The right-hand side of a camera bracket on a soccer robot is this piece, which holds the camera and the seat below it to a cross bar in front. Let x run outwards from the camera's side face, y forwards from the lens axis and z up from the bar's bolts: the camera has M3 threads at y = −23 and −5, z = 71, the seat's flange has M3 holes at the same y and z = 43.5, and the bar's rear face is at y = 44 with an M4 hole at x = 22. The camera's plugs stand out of the same side from y = 4.5 forwards, at z = 67 to 75, and a blade of the head crosses the plate's plane at y = 17 to 20, z = 40 to 52. It carries half of a 0.5 kg vision head, or 12 N in a knock, it must stay below the camera's top at z = 84 so as not to enter the mirror's view, and two are needed a year.

The screws into the camera and those into the bar lie at right angles, so one sheet with a single 90° bend joins them. It is laser-cut from 2 mm 5052-H32, which bends safely at a 2 mm inside radius.

Standing on edge, the sheet is stiff up and down and fore and aft. The narrowest part is the 16 mm neck before the bend. There 12 N at the head's centre of mass, about 110 mm up, gives 1.3 N m and 15 MPa, so the neck needs no more height. The tab is worse off: between the bend and its bolt the same moment twists the 2 mm sheet, at about 62 MPa in shear. 5052-H32 yields at about 110 MPa in shear, so the tab holds too.

From the neck the plate slopes up and back to the camera, then rises as an upright 35 mm wide that holds all four M3 screws. Its front edge, at y = 4, clears the nearer plug by 0.5 mm. It stops at z = 78, 6 mm below the camera's top and out of the mirror's sight.

The tab turns outwards along the bar's rear face, where its bolt can be reached beside the camera.

CAD program (CadQuery, mm):

```python
"""Right cheek. Its inner face is x = 0, and z = 0 is the level of the top bar's screws."""

import math
import cadquery as cq

SHEET, BEND_R = 2, 2
CLEAR = {3: 3.4, 4: 4.5, 5: 5.5, 6: 6.6}
BAR_Y = 44
Z_BAR_SCREWS = 398
BRACE_X = 53
CAMERA = 62
CHEEK_FRONT, CHEEK_TAB, Z_CHEEK, Z_CHEEK_KNEE, CHEEK_SCREWS = 4, 16, 476, 434, (-23, -5)
Z_CAMERA_SCREWS = 469
Z_SEAT_SCREWS = 441.5

BEND = BEND_R + SHEET


def bar_tab(screw_x, z, width):
    """The tab by which the cheek lies on the top bar; the sheet's inner face is x = 0."""
    end, start = screw_x + 6, BAR_Y - BEND
    mid = math.sqrt(0.5)
    hole = cq.Workplane("XZ", origin=(screw_x, BAR_Y, z)).circle(CLEAR[4] / 2).extrude(SHEET)
    return (
        cq.Workplane("XY", origin=(0, 0, z - width / 2))
        .moveTo(SHEET, start)
        .threePointArc((BEND - BEND_R * mid, start + BEND_R * mid), (BEND, BAR_Y - SHEET))
        .lineTo(end, BAR_Y - SHEET)
        .lineTo(end, BAR_Y)
        .lineTo(BEND, BAR_Y)
        .threePointArc((BEND - BEND * mid, start + BEND * mid), (0, start))
        .close()
        .extrude(width)
        .cut(hole)
    )


top, knee, rear, tab = Z_CHEEK - Z_BAR_SCREWS, Z_CHEEK_KNEE - Z_BAR_SCREWS, -CAMERA / 2, BAR_Y - BEND

screw_holes = (
    cq.Workplane("YZ")
    .pushPoints([(y, z - Z_BAR_SCREWS) for y in CHEEK_SCREWS for z in (Z_CAMERA_SCREWS, Z_SEAT_SCREWS)])
    .circle(CLEAR[3] / 2)
    .extrude(SHEET)
)

cheek = (
    cq.Workplane("YZ")
    .polyline([(rear, knee), (tab - 8, -CHEEK_TAB / 2), (tab, -CHEEK_TAB / 2), (tab, CHEEK_TAB / 2), (CHEEK_FRONT, knee), (CHEEK_FRONT, top), (rear, top)])
    .close()
    .extrude(SHEET)
    .edges("|X")
    .edges(cq.selectors.BoxSelector((-1, rear - 1, knee - 1), (SHEET + 1, CHEEK_FRONT + 1, top + 1)))
    .fillet(3)
    .cut(screw_holes)
    .union(bar_tab(BRACE_X - CAMERA / 2, 0, CHEEK_TAB))
)

result = cheek
```
